Cables that climb the cabinet's side walls need something to be tied to. Please design a small anchor for one cable tie.

It stands on the inner face of a 3 mm steel wall, in two upright slots, each 3.4 wide and 13.4 high, with centres 51 apart, one above the other. Another panel may stand close to the outside, so nothing may project there. The cables run upright and rest 9 mm off the wall; there are up to four, each 12 mm across. The tie's strap is 4.8 wide and 1.2 thick, and must be threaded from the front with the wall closed behind. Terminals begin 39 mm to one side.

All the cables weigh 2.4 kg, so one anchor never holds more than 24 N. It's indoors, at 5 to 40 °C. With seven in a cabinet we need 1,050 a year.

With 24 N to hold, the anchor can be a flat piece set on edge, with no bends. It is laser-cut from 3 mm S235, which fits the 3.4 mm slots and welds to the wall.

The piece is 70 long and 9 high, so its top edge is the cables' seat. An opening 32 long and 5 high leaves a bar 4 high. The 1.2 mm strap goes in at one side, under the bar and out at the other, without touching the wall.

Two tabs, 13 wide, set the position for welding. They are 2.5 long in a 3 mm wall and so end 0.5 mm below its outer face. The feet are 19 wide, which leaves a 3 mm shoulder on each side of a tab to stand on the wall.

The upper corners are rounded to 3 mm, and the piece is tumbled, because a sharp laser edge would cut into the strap. It is coated together with the wall.

The model, in CadQuery:

```python
"""Tie bridge. Stands on a side's inner face, y = 0, with its tabs a little short of the outer face; a cable tie passes under its bar."""

import cadquery as cq

SHEET = 3
SEAM = 0.5
TIE_BRIDGE_TAB, TIE_BRIDGE_TABS, TIE_BRIDGE_BAR = 13, 51, 4  # a tie bridge's two tabs show in slots on the side's middle line
SADDLE_HEIGHT = 9


def pair(centres, spacing):
    """Two places side by side about each centre."""
    return [(u + side * spacing / 2, v) for u, v in centres for side in (-1, 1)]


blank = (
    cq.Workplane("XY")
    .box(TIE_BRIDGE_TABS + TIE_BRIDGE_TAB + 2 * SHEET, SADDLE_HEIGHT, SHEET, centered=(True, False, False))
    .edges("|Z")
    .edges(">Y")
    .fillet(SHEET)
)

opening = (
    cq.Workplane("XY")
    .box(
        TIE_BRIDGE_TABS - TIE_BRIDGE_TAB - 2 * SHEET,
        2 * (SADDLE_HEIGHT - TIE_BRIDGE_BAR),
        SHEET,
        centered=(True, True, False),
    )
    .edges("|Z")
    .fillet(SHEET / 2)
)

tabs = (
    cq.Workplane("XY")
    .pushPoints(pair([(0, -(SHEET - SEAM) / 2)], TIE_BRIDGE_TABS))
    .rect(TIE_BRIDGE_TAB, SHEET - SEAM)
    .extrude(SHEET)
)

result = blank.cut(opening).union(tabs)
```
